Each robot has two of these shafts, 3,000 a year, and they bring a belt's drive into the wrist. From the inner end, in mm, a keyed hub with an 8 bore fills 0 to 11. Two 8 × 16 × 5 ball bearings, with a sleeve between them, fill 13 to 31. A keyed pulley hub, also with an 8 bore, fills 31 to 42. The keys are 2 × 2 × 6. The pulley is held by an M3 screw and a washer whose pilot enters the hub's bore by 1.2. On one of the two shafts the inner hub is held in the same way. The bearings' inner rings are 10.6 across at their faces. Torque peaks at 1.67 N m, at up to 6,000 rpm.

One shaft serves both places, so both ends get the same M3 thread and key seat even though one inner end needs no screw. It is turned from C45 bar.

A 10.4 mm collar from 11 to 13 mm is the only shoulder. The inner hub stops against one side of it. Bearings, sleeve and pulley are pulled against the other by the end screw. It stays inside the bearing ring's 10.6 mm, so it doesn't rub on the seal.

The shaft is 39 mm long and ends 1.5 mm inside each hub. The washer's 1.2 mm pilot then has room, and the washer presses on the hub and not on the shaft.

Torque is light: 1.67 N m makes 17 MPa in an 8 mm bar. Between key seat and thread 1.3 mm is left. The thinnest place is between each key seat and the shaft's end, where 1 mm is left, and 0.7 mm at the surface because of the chamfer. The key presses on the seat's sides, so this end wall carries no torque.

CAD program (FreeCAD, mm):

```python
"""Input shaft."""

import math
import FreeCAD as App
import Part
from FreeCAD import Vector

PITCH = {3: 0.5}
HUB = 11
PULLEY_Y = 73
GEAR_Y = 42


def spun(profile):
    """A solid of revolution."""
    points = [Vector(r, 0, z) for r, z in profile]
    face = Part.Face(Part.makePolygon(points + points[:1]))
    return face.revolve(Vector(0, 0, 0), Vector(0, 0, 1), 360)


def core_drill(m, pitch):
    return round(m - pitch + 0.01, 1)


def tapped(m, depth):
    """The room that one hole takes, with its mouth at z = 0."""
    r, pitch = m / 2, PITCH[m]
    core, end = core_drill(m, pitch) / 2, -depth - 2 * pitch
    return spun([(0, 2), (r, 2), (r, -depth), (core, -depth), (core, end), (0, end - 0.36 * core)])


# DIN 6885; floor: of its seat, from the axis
KEY_WIDTH, KEY_HEIGHT, KEY_LENGTH, KEY_FLOOR = 2, 2, 6, 2.8
SHAFT_R, SHAFT_END, SHAFT_L = 8 / 2, 1.5, PULLEY_Y + HUB - GEAR_Y
SHAFT_TOP = SHAFT_L - SHAFT_END
CHAMFER = 0.3
INPUT_SHAFT = [
    (0, SHAFT_END),
    (SHAFT_R - CHAMFER, SHAFT_END),
    (SHAFT_R, SHAFT_END + CHAMFER),
    (SHAFT_R, HUB),
    (5.2, HUB),
    (5.2, HUB + 2),
    (SHAFT_R, HUB + 2),
    (SHAFT_R, SHAFT_TOP - CHAMFER),
    (SHAFT_R - CHAMFER, SHAFT_TOP),
    (0, SHAFT_TOP),
]
INPUT_KEYS = (HUB / 2, SHAFT_L - HUB / 2)


def key_outline(z):
    r, half = KEY_WIDTH / 2, (KEY_LENGTH - KEY_WIDTH) / 2

    def spot(y, w):
        return Vector(KEY_FLOOR, y, z + w)

    return Part.Face(Part.Wire([
        Part.LineSegment(spot(r, -half), spot(r, half)).toShape(),
        Part.Arc(spot(r, half), spot(0, half + r), spot(-r, half)).toShape(),
        Part.LineSegment(spot(-r, half), spot(-r, -half)).toShape(),
        Part.Arc(spot(-r, -half), spot(0, -half - r), spot(r, -half)).toShape(),
    ]))


def key_seat(z):
    return key_outline(z).extrude(Vector(KEY_HEIGHT, 0, 0))


shaft = spun(INPUT_SHAFT)

# end screws
end_screw = tapped(3, 6)
bottom = end_screw.rotated(Vector(0, 0, 0), Vector(1, 0, 0), 180)
shaft = shaft.cut(bottom.translated(Vector(0, 0, SHAFT_END)))
shaft = shaft.cut(end_screw.translated(Vector(0, 0, SHAFT_TOP)))

for z in INPUT_KEYS:
    shaft = shaft.cut(key_seat(z))

result = shaft.removeSplitter()
Part.show(result)
```
